When a delivery robot is locked, its roof lid is held by one steel striker near the rear edge. This rib lies between the lid's thin plastic skin and the metal liner below, and takes the striker's pull. Datum: mid-plane, the row of the striker's screws, the liner's top face; y rearward, mm.

- Skin underside: z about 11 in the middle, falling to 8 at x ±165, and curving down from y 13 on; bonded.
- Striker under the liner: two M4 screws at x ±8, y 0. Its plate reaches forward to y -8; the latch pulls down at y 13.
- Liner: M4 shoulder screws at x ±165, y 24, into 6 mm inserts.
- Pull on the locked lid: 200 N.
- Damp, hot in the sun.
- 60 a year.

The latch pulls behind the screws, so the striker pries about its front edge: 200 N x 21/8 = 525 N, or 263 N a screw. That is why the middle of the rib widens into a pad 60 mm across, which runs forward to y -8 and backs the striker right to that edge. The pad is nearly 11 mm high there, enough for 8 mm threaded inserts.

From the pad a bar 16 mm wide runs to x ±173. It stiffens the lid's rear edge, spreads the pull over a long bond line, and holds the two outer inserts for the liner. The four insert holes are 5 mm.

The top must follow a skin that is crowned across and falls away to the rear. Printed PA12 takes this shape without a tool, and at 60 a year a mould would not pay.

The model, in CadQuery:

```python
"""Striker rib, in the robot's coordinates: the brief's datum lies at x 0, y 302, z 760."""

import math
import cadquery as cq

WALL = 3
BOND = 0.2
SEAM_X = 209
BELT_Z = 253
BROW_Z = 380
ROOF_Z = 769
NOSE_Y, TAIL_Y = -368, 410  # at the seams
NOSE_CROWN, ROOF_CROWN = 36, 5
BROW_Y, HAUNCH_Y, HAUNCH_Z = -96, 315, 660  # where the curves of nose and tail run out
RIB_W = 16
LINER_Z = 758
LINER_T = 2
LINER_TOP, LINER_SCREWS = LINER_Z + LINER_T, [(165, 326), (-165, 326)]
TONGUE_W = 30
STRIKER_Y = 294
STRIKER_SCREWS = [(8, 302), (-8, 302)]
FAR = 900


def side_outline(x, nose, roof, tail, rise, reach):
    """The body's outline from the side."""
    low = BELT_Z - 50
    return (
        cq.Workplane("YZ", origin=(x, 0, 0))
        .moveTo(nose, low)
        .lineTo(nose, BROW_Z)
        .bezier(
            [
                (nose, BROW_Z + rise * (roof - BROW_Z)),
                (BROW_Y + reach * (nose - BROW_Y), roof),
                (BROW_Y, roof),
            ],
            includeCurrent=True,
        )
        .lineTo(HAUNCH_Y, roof)
        .bezier(
            [
                (HAUNCH_Y + 0.58 * (tail - HAUNCH_Y), roof),
                (tail, HAUNCH_Z + 0.58 * (roof - HAUNCH_Z)),
                (tail, HAUNCH_Z),
            ],
            includeCurrent=True,
        )
        .lineTo(tail, low)
        .close()
        .val()
    )


def middle_body(depth=0):
    """Nose, roof and tail between the flanks, that depth under the skin."""
    sections = []
    for x in (-SEAM_X - 25, 0, SEAM_X + 25):
        crown, lean = 1 - (x / SEAM_X) ** 2, math.hypot(1, 2 * NOSE_CROWN * x / SEAM_X ** 2)
        sections.append(
            side_outline(
                x,
                NOSE_Y - NOSE_CROWN * crown + depth * lean,
                ROOF_Z + ROOF_CROWN * crown - depth,
                TAIL_Y - depth,
                0.62 - 0.08 * crown,
                0.64 - 0.07 * crown,
            )
        )
    return cq.Workplane(obj=cq.Solid.makeLoft(sections))


x, y = LINER_SCREWS[0]
height = FAR - LINER_TOP

tongue = cq.Workplane("XY", origin=(0, STRIKER_Y, LINER_TOP)).box(
    2 * TONGUE_W, y - STRIKER_Y, height, centered=(True, False, False)
)
screws = (
    cq.Workplane("XY", origin=(0, 0, LINER_TOP))
    .pushPoints(LINER_SCREWS + STRIKER_SCREWS)
    .circle(5 / 2)
    .extrude(height)
)

result = (
    cq.Workplane("XY", origin=(0, y, LINER_TOP))
    .box(2 * x + RIB_W, RIB_W, height, centered=(True, True, False))
    .union(tongue)
    .intersect(middle_body(WALL + BOND))
    .cut(screws)
)
```
